This part is one side wall of the narrowest stage of a doorway liner. Concrete is poured against its outer face and stays there; a heavy door later slides past its inner face with 15 mm of clearance.

Lengths run from the bunker end, heights from the top of the base plate.
- It stands on the base plate and ends level with the roof plate's top, at 2,076.
- An upright frame plate, 6 thick, supports it at length 0.
- An upright stiffener lies against it from 375 to 420.
- A cross plate closes the stage at 769.
- Wet concrete: 23.5 kPa at the foot of a 1 m lift.
- It may bulge by 5 mm at most.
- Needed: 24 a year.

The neighbours set the outline, 769 × 2,076, so the thickness is the real choice. The widest free strip lies between the end frame and the stiffener, about 370 mm. Taken as hinged at both edges, it sees 0.0235 × 370² / 8 = 402 Nmm per millimetre of height.

In 6 mm S235 that is 67 N/mm² and a bulge of 1.5 mm, a tenth of the door's clearance. In 3 mm it would be 268 N/mm², above yield, and the wall would stay dented.

The part is a plain laser-cut rectangle without holes or folds. Its straight edges meet the base plate, roof, frame and cross plate for fillet welds. Having no hand, it fits either side of the doorway.

The model, in FreeCAD:

```python
"""Inner liner side."""

import FreeCAD as App
import Part
from FreeCAD import Vector

STAGE = 790
WALL = 3 * STAGE
GAP = 15  # round the shut door
PLUG_H = (2000, 2110, 2220)
FOOT = (80, 45, 6)
TRACK_CHANNEL = (120, 60, 8)
RAIL = (50, 50)
FOOT_TOP = FOOT[1]
TRACK_TOP = FOOT_TOP + TRACK_CHANNEL[0]
RAIL_TOP = TRACK_TOP + RAIL[1]
UNDER = RAIL_TOP + GAP  # the door's underside
PLUG_TOP = [UNDER + h for h in PLUG_H]
LINER_T = 6
FLANGE_T = 10
LINER_BASE = TRACK_TOP + FLANGE_T
LINER_TOP = [top + GAP + LINER_T for top in PLUG_TOP]
LINER_H = [top - LINER_BASE for top in LINER_TOP]
LINER_X = (-WALL, -2 * STAGE - GAP, -STAGE - GAP)
LINER_L = (LINER_X[1] - LINER_T - LINER_X[0], LINER_X[2] - LINER_T - LINER_X[1], -LINER_X[2])


def make_liner_side(stage):
    return Part.makeBox(LINER_L[stage], LINER_T, LINER_H[stage], Vector(0, -LINER_T / 2, 0))


result = make_liner_side(0)
Part.show(result)
```
